Eight contact jaws in each meter box are bolted to moulded insulating blocks. Bolted joints at 200 A must not rest on plastic, so we want a metal seat moulded into the block under each jaw: 160,000 a year.

Take the block's front face as z 0. Stacked on it are either a 3 mm strap, a 3 mm horn and a 1.5 mm jaw, all with 8.6 mm square holes, or a 6 mm lug with a round 11.2 mm hole and the same jaw. A 0.8 mm spring with a square hole and a 6 mm thick nut follow. An M6 x 25 bolt comes from behind with a 1.5 mm washer and clamps with about 6 kN. The jaw must stay within 2 degrees of square. The block is 24 wide here. The seat must neither turn nor pull out of the plastic.

The bolt's length sets the depth. From 25 mm I take the washer, the 7.5 mm stack, the spring and a full nut: 25 - 1.5 - 7.5 - 0.8 - 6 = 9.2 mm. The body is 9 mm long.

It is 16 mm across, which leaves 4 mm of plastic at each side. Under the lug's round hole about 102 mm² of its face still bears, so 6 kN gives 59 MPa, low for steel. A waist 3 mm long and 0.75 mm deep keeps it from pulling out, and a knurl from turning.

The neck is 8.4 mm square with its corners cut to an 11 mm circle, so it also enters the lug's 11.2 mm hole. In an 8.6 mm square it allows about 1.6 degrees. It is 7.5 mm high, flush with the jaw's base, and so can't hold the clamp off.

The part is cold headed in C10C with a 6.2 mm bore. Heading can't form the waist, so waist and knurl are rolled in afterwards; the program leaves the knurl off. Then the part is zinc plated. At this quantity turning would waste steel and time.

CAD program (CadQuery, mm):

```python
"""Jaw post. The jaw's bolt clamps the conductors on this post, metal to metal; its square neck keys strap, horn and jaw"""

import cadquery as cq

INSERT_D, WAIST_D, WAIST_L = 16, 14.5, 3  # moulded-in parts are knurled and have a waist
POST_L = 9
POST_BORE = 6.2
KEY_D = 11
KEY_W = 8.4
JAW_T = 1.5
TANG_T = 6


def insert_body(length):
    """What the plastic grips of a moulded-in part, whose face is z = 0."""
    waist = (
        cq.Workplane("XY", origin=(0, 0, -(length + WAIST_L) / 2))
        .circle(INSERT_D)
        .circle(WAIST_D / 2)
        .extrude(WAIST_L)
    )
    return cq.Workplane("XY").circle(INSERT_D / 2).extrude(-length).cut(waist)


neck = (
    cq.Workplane("XY")
    .circle(KEY_D / 2)
    .extrude(TANG_T + JAW_T)
    .intersect(cq.Workplane("XY").rect(KEY_W, KEY_W).extrude(TANG_T + JAW_T))
)

result = (
    insert_body(POST_L)
    .union(neck)
    .faces(">Z")
    .workplane(origin=(0, 0, 0))
    .hole(POST_BORE)
)
```
